Inside a robot's hull, this piece is the nut for a track idler's axle, and a screw draws it rearward to tighten the track.

From the axle's centre and the wall's inner face:

- Axle: M12, tightened from outside at 30 N m, which clamps with 12.5 kN.
- A flat 6 mm backing plate lies on the wall up to 14 mm above the axle. The clamping force must go into this plate only; the wall above it is coated and uneven.
- The plate has a guide slot 8.4 mm wide, 90 mm forward of the axle at the same height.
- Tensioning screw: M6, lengthwise, 29 mm above the axle and 10 mm in from the wall. Its thread must start between 15 and 25 mm forward of the axle.
- Travel: 7 mm rearward, 18 mm forward. The rear panel is 47 mm behind the axle.
- Stay within 25 mm of the wall.
- Left and right sides are mirrored; one piece for both is wanted. 300 a year.

The piece must not turn when the axle is tightened, and one shape must serve two mirrored sides. Both lead to a long bar with a lug in the middle and alike ends.

I laser-cut the outline from 6061 plate and mill the faces. The base is 136 × 24 mm. M12 threads sit 30 mm either side of the lug and holes for a pressed 8 mm guide pin 60 mm either side; each vehicle side uses one of each. The pin then lies 90 mm from the axle and takes the tightening torque as 30 / 0.09 = 333 N. Behind the axle the bar reaches 38 mm, which leaves 2 mm to the rear panel at full travel.

The plate is 20 mm thick, so the M6 thread at mid-thickness is 10 mm from the wall. The base is cut back 6 mm for the backing plate and keeps 14 mm of M12 thread. The lug is cut back 1 mm, so it never touches the wall and the base seats alone.

CAD program (build123d, mm):

```python
"""Tension block. The nut of the idler's axle; its lug, above the doubler, is the jack screw's nut. Both ends are alike, so that it serves either side.
Origin below the lug's middle, at the axle's height, on the face away from the wall; Y is up and the wall's inner face is at z = 20.
The axle is at x = -30 on the vehicle's right side, where X points forward, and at x = 30 on its left, where X points rearward."""

from build123d import *

STOUT_DOWEL_D = 8
DOWEL_GRIP = 0.03
SHEET = 3
PLATE = 6
HULL_W = 370
WALL_IN = HULL_W / 2 - SHEET
DOUBLER_REAR_TOP = 104
AXLE_Z = 90
IDLER_STUD = 12
GUIDE_L = 90
JACK_X, JACK_Z = 172, 119
BLOCK_T, BLOCK_BASE_L, BLOCK_BASE_H, BLOCK_LUG_L, BLOCK_LUG_R = 2 * (WALL_IN - JACK_X), 136, 24, 18, 5
BLOCK_AXLE = 30  # from the lug back to the axle
BLOCK_LUG_GAP = 1  # between the lug and the coated wall, so that the block seats on the doubler alone
BLOCK_PIN = GUIDE_L - BLOCK_AXLE
BLOCK_STEP, BLOCK_TOP = DOUBLER_REAR_TOP - AXLE_Z + 1, JACK_Z - AXLE_Z + 8


def tension_block_outline():
    half = [(BLOCK_BASE_L / 2, -BLOCK_BASE_H / 2), (BLOCK_BASE_L / 2, BLOCK_BASE_H / 2), (BLOCK_LUG_L / 2, BLOCK_BASE_H / 2), (BLOCK_LUG_L / 2, BLOCK_TOP)]
    with BuildSketch() as outline:
        Polygon(*half, *[(-x, y) for x, y in reversed(half)], align=None)
        fillet(outline.vertices().filter_by(lambda v: v.Y < BLOCK_TOP), BLOCK_LUG_R + 0.5)
        fillet(outline.vertices().group_by(Axis.Y)[-1], 1)
    return outline.sketch


outline = tension_block_outline()
with BuildPart() as block:
    extrude(outline, BLOCK_T)
    with Locations((0, BLOCK_STEP, BLOCK_T)):
        Box(BLOCK_BASE_L, 2 * BLOCK_STEP, PLATE, align=(Align.CENTER, Align.MAX, Align.MAX), mode=Mode.SUBTRACT)
        Box(BLOCK_BASE_L, BLOCK_TOP, BLOCK_LUG_GAP, align=(Align.CENTER, Align.MIN, Align.MAX), mode=Mode.SUBTRACT)
    with GridLocations(2 * BLOCK_AXLE, 0, 2, 1):
        Hole(IDLER_STUD / 2)  # M12
    with GridLocations(2 * BLOCK_PIN, 0, 2, 1):
        Hole((STOUT_DOWEL_D - DOWEL_GRIP) / 2)
    with Locations(Plane.YZ * Pos(JACK_Z - AXLE_Z, BLOCK_T / 2)):
        Hole(6 / 2)  # M6

result = block.part
```
